At the rear of a battery pack the current crosses from one half to the other. Four cells lie in a row, with their axes 9.35 and 27.9 mm to each side of the middle. On one side both cells show a flat minus end, on the other an 8 mm plus cap, 0.05 mm proud of its washer. All four must become one node. Each cell carries 9.5 A, so 19 A passes the middle; the limit is 5 A a mm2. A sense wire is soldered on at the middle before fitting, near the valley above the cells. Cells may be welded but not soldered. The part must stay within the outline of the cans, which are 18.4 mm across. One a pack, 40,000 a year.

The middle decides the height, because all 19 A passes there and the wire's 1.5 mm eye takes some of the metal. In 0.25 mm copper strip, a height of 17 mm leaves 15.5 x 0.25 = 3.9 mm2 and 4.9 A a mm2. That is close to the limit, but the cans allow little more height, and thicker strip would be harder to weld through.

The strip is 73.8 mm long, with round ends that stop 9 mm past the outer axes, inside the cans. At each cell it has four dimples, 0.15 mm high, as weld spots, and an 11 mm slit between them that lets each side settle on its own. The eye is 5 mm above the axes, below the valley that the wire follows.

Nickel plating helps the laser's beam to take. The bridge is stamped in a progressive die.

The model, in OpenSCAD:

```openscad
/*
Bridge. It joins all four rear cells, and so the two halves of the string.

It is drawn lying flat: Y is up in the pack, with the cells' axes at Y = 0, and the dimples on +Z face the cells.
*/

$fn = 96;

CELL_PITCH = 18.55;
DIVIDER_T = 0.15;
PAIR_Y = CELL_PITCH + DIVIDER_T / 2;
PAIR = [-CELL_PITCH / 2, CELL_PITCH / 2];
ACROSS = [for (side = [-1, 1], y = PAIR) side * PAIR_Y + y];
LINK_T = 0.25;
BRIDGE_H = 17;
SLIT_L = 11;
SLIT_W = 0.8;
EYE_D = 1.5;
EYE_Z = 5;
BRIDGE_END = 9;
DIMPLE_D = 0.6;
DIMPLE_H = 0.15;
DIMPLE_PITCH = 3;
eps = 0.01;

function weld_spots(cells) =
    [for (y = cells, i = [-1, 1], k = [-1, 1]) [y + i * DIMPLE_PITCH / 2, k * DIMPLE_PITCH / 2]];

cells = ACROSS;
height = BRIDGE_H;
end = BRIDGE_END;

module slot(length, width) {
    hull()
        for (side = [-1, 1])
            translate([side * (length - width) / 2, 0])
                circle(d = width);
}

module strip() {
    linear_extrude(LINK_T)
        difference() {
            slot(cells[len(cells) - 1] - cells[0] + 2 * end, height);
            for (y = cells)
                translate([y, 0])
                    slot(SLIT_L, SLIT_W);
            translate([0, EYE_Z])
                circle(d = EYE_D);
        }
}

// The 45 degree flank runs on below z = 0 by eps.
module dimple() {
    translate([0, 0, -eps])
        cylinder(h = DIMPLE_H + eps, r1 = DIMPLE_D / 2 + DIMPLE_H + eps, r2 = DIMPLE_D / 2);
}

module dimples() {
    for (spot = weld_spots(cells))
        translate(spot)
            dimple();
}

difference() {
    union() {
        strip();
        translate([0, 0, LINK_T])
            dimples();
    }
    dimples();
}
```
